- The last compound gear before a servo's output; it turns at up to 230 rpm and carries 0.16 N·m at stall.
- Heights from its underside, which rests on the gear below.
- Axle: steel pin, 1.45 mm from 0.4 mm upward.
- Output gear: acetal, 23 teeth, module 0.5, 25°, tip 12.7 mm, 8.45 mm away, from 0 to 4.4 mm, 100 rpm; 70 N on the teeth. Above it stands its shaft, 6.04 mm across.
- Driver on the opposite side, 6.55 mm away: PBT-GF30 pinion, 10 teeth, module 0.3, tip 3.66 mm, from 4.4 to 7.4 mm, 780 rpm; 38 N. Below that pinion its body is 5.8 mm across.
- A fixed boss, 3.6 mm across, comes down from the cover to 6.45 mm round the pin.
- Grease-lubricated. 200,000 a year.

The heights put the wheel on top and the pinion below. That lets the 34-tooth wheel overlap the output gear. Its tip diameter of 10.54 mm passes the output shaft with 8.45 - 5.27 - 3.02 = 0.16 mm to spare.

The 10-tooth pinion is 4.6 mm tall and covers the full face of the output gear. Between its 4.0 mm root circle and the 1.5 mm bore, 1.25 mm of rim stays under the teeth.

Root stress at stall is estimated at 63 MPa in the pinion and 71 MPa in the wheel. That is too much for acetal, so the gear is PA6-GF30, which bears about 110 MPa even when damp.

The top is cored 1.0 mm deep and 7.4 mm across. The cover's boss enters there and supports the pin close to the load, with 0.15 mm left as end float. Injection moulding through a ring gate avoids a weld line; the gate is countersunk away afterwards.

The part in build123d (millimetres):

```python
"""Third gear."""

import math
from build123d import *

CASE_W = 15.0
ROOT_R = 0.3  # in inside corners
LEAD_IN = 0.3
WHEEL_3 = (0.3, 34, -0.3, 10.54, 9.32)
PINION_4 = (0.5, 10, 0.08, 6.12, 4.0)
PRESSURE_ANGLE = 25
GEAR_3_BORE = 1.5
GEAR_3_FACE = 2.7
OUTPUT_FACE = 4.4
FACE_GAP = 0.2
GATE_SINK = 0.35
GEAR_3_H = OUTPUT_FACE + FACE_GAP + GEAR_3_FACE
GEAR_3_RIM_D, CORING = 7.4, 1.0
BELOW = (Align.CENTER, Align.CENTER, Align.MAX)
ABOVE = (Align.CENTER, Align.CENTER, Align.MIN)


def level(z):
    return Plane.XY.offset(z)


def lead_in(d, x, z, way, size=LEAD_IN):
    """Chamfers the mouth of a bore that runs from z upward (way 1) or downward (way -1)."""
    with Locations(Location((x, 0, z), (0 if way > 0 else 180, 0, 0))):
        Cone(d / 2 + size, d / 2 - size, 2 * size, align=ABOVE, mode=Mode.SUBTRACT)


def gear_outline(row, tooth_at):
    """An involute spur gear with full-round roots, one tooth pointing to the angle tooth_at."""
    module, teeth, shift, tip_d, root_d = row
    alpha, step = math.radians(PRESSURE_ANGLE), 2 * math.pi / teeth
    tip_r, root_r, base_r = tip_d / 2, root_d / 2, module * teeth / 2 * math.cos(alpha)

    def polar(r, angle):
        return Vector(r * math.cos(angle), r * math.sin(angle))

    def half_tooth(r):
        roll = math.acos(base_r / r)
        return (math.pi / 2 + 2 * shift * math.tan(alpha)) / teeth + math.tan(alpha) - alpha - math.tan(roll) + roll

    def floor(r):
        """The radius down to which the round reaches that is tangent to both flanks of a gap at r."""
        gap = step / 2 - half_tooth(r)
        lean = gap + math.acos(base_r / r)
        return r * (math.cos(gap) - math.sin(gap) * (1 - math.sin(lean)) / math.cos(lean))

    start_r = max(base_r, root_r)
    while floor(start_r) < root_r:
        start_r += module / 1000
    radii = [start_r + (tip_r - start_r) * (k / 4) ** 1.5 for k in range(5)]
    edges = []
    for k in range(teeth):
        middle = math.radians(tooth_at) + k * step
        rising, falling = ([polar(r, middle + side * half_tooth(r)) for r in radii] for side in (-1, 1))
        edges += [Edge.make_spline(rising), Edge.make_line(rising[-1], falling[-1]), Edge.make_spline(falling[::-1]),
                  Edge.make_three_point_arc(falling[0], polar(root_r, middle + step / 2), polar(start_r, middle + step - half_tooth(start_r)))]
    return Face(Wire(edges))


def wheel_outline(row, toward):
    """The large gear of a mesh, a gap facing its pinion."""
    return gear_outline(row, toward + 180 / row[1])


def circles_at(builder, z, most_d=CASE_W):
    """The full circles at a height, up to a diameter."""
    return [e for e in builder.edges().filter_by(GeomType.CIRCLE) if e.is_closed and abs(e.arc_center.Z - z) < 0.001 and e.radius <= most_d / 2]


with BuildPart() as gear:
    extrude(gear_outline(PINION_4, 0), GEAR_3_H - GEAR_3_FACE)
    extrude(level(GEAR_3_H - GEAR_3_FACE) * wheel_outline(WHEEL_3, 180), GEAR_3_FACE)
    with Locations((0, 0, GEAR_3_H)):
        Cylinder(GEAR_3_RIM_D / 2, CORING, align=BELOW, mode=Mode.SUBTRACT)
    fillet(circles_at(gear, GEAR_3_H - CORING), ROOT_R)
    Cylinder(GEAR_3_BORE / 2, GEAR_3_H, align=ABOVE, mode=Mode.SUBTRACT)
    lead_in(GEAR_3_BORE, 0, 0, 1, GATE_SINK)

result = gear.part
```
